- This is the upright column of a robot's pedestal, welded between two flat plates that lie 548 mm apart.
- The lower plate has a centre hole of 800 mm.
- The upper one is a ring, 840 mm inside and 1,120 mm outside. Its M16 bolts stand on a 1,010 mm circle and enter from below with 30 mm washers.
- Both plates are centred on the column's axis.
- Load: 20.6 kN m of overturning moment and 18 kN of weight.
- Stiffness: bending of the column may tilt a 3.15 m arm by no more than 0.1 mm at its end.
- Gussets and a cable shelf are welded to the outside.
- Needed: 300 a year, for a hall with occasional spray.

Stiffness governs here, and a closed round shell is equally stiff whichever way the arm points. I roll it from 12 mm S235 plate and close it with one weld along the seam. The flat blank is π × 902 = 2,834 mm long and 548 mm high.

The outside is 914 mm. That leaves 33 mm to the washers of the ring's bolts, and the 890 mm inside leaves 25 mm of ring for a weld within.

The section's second moment is π × 451³ × 12 = 3.46 × 10⁹ mm⁴. Under 20.6 kN m the top tilts by 1.6 × 10⁻⁵ rad, or 0.05 mm at 3.15 m. Bending stress is only about 3 MPa, so ordinary structural steel is enough.

The shell has no openings, and both ends are cut square for the welds.

The model, in FreeCAD:

```python
"""Drum."""

import FreeCAD as App
import Part
from FreeCAD import Vector

BASE_HEIGHT = 645  # floor to the underside of the base
PLATE = 25
DRUM_D = 914
DRUM_WALL = 12
TOP_RING = PLATE - 2
TOP_PLATE = PLATE - 1
DRUM_HEIGHT = BASE_HEIGHT - 2 * PLATE - TOP_RING - TOP_PLATE

drum = Part.makeCylinder(DRUM_D / 2, DRUM_HEIGHT)
drum = drum.cut(Part.makeCylinder(DRUM_D / 2 - DRUM_WALL, DRUM_HEIGHT))

result = drum
Part.show(result)
```
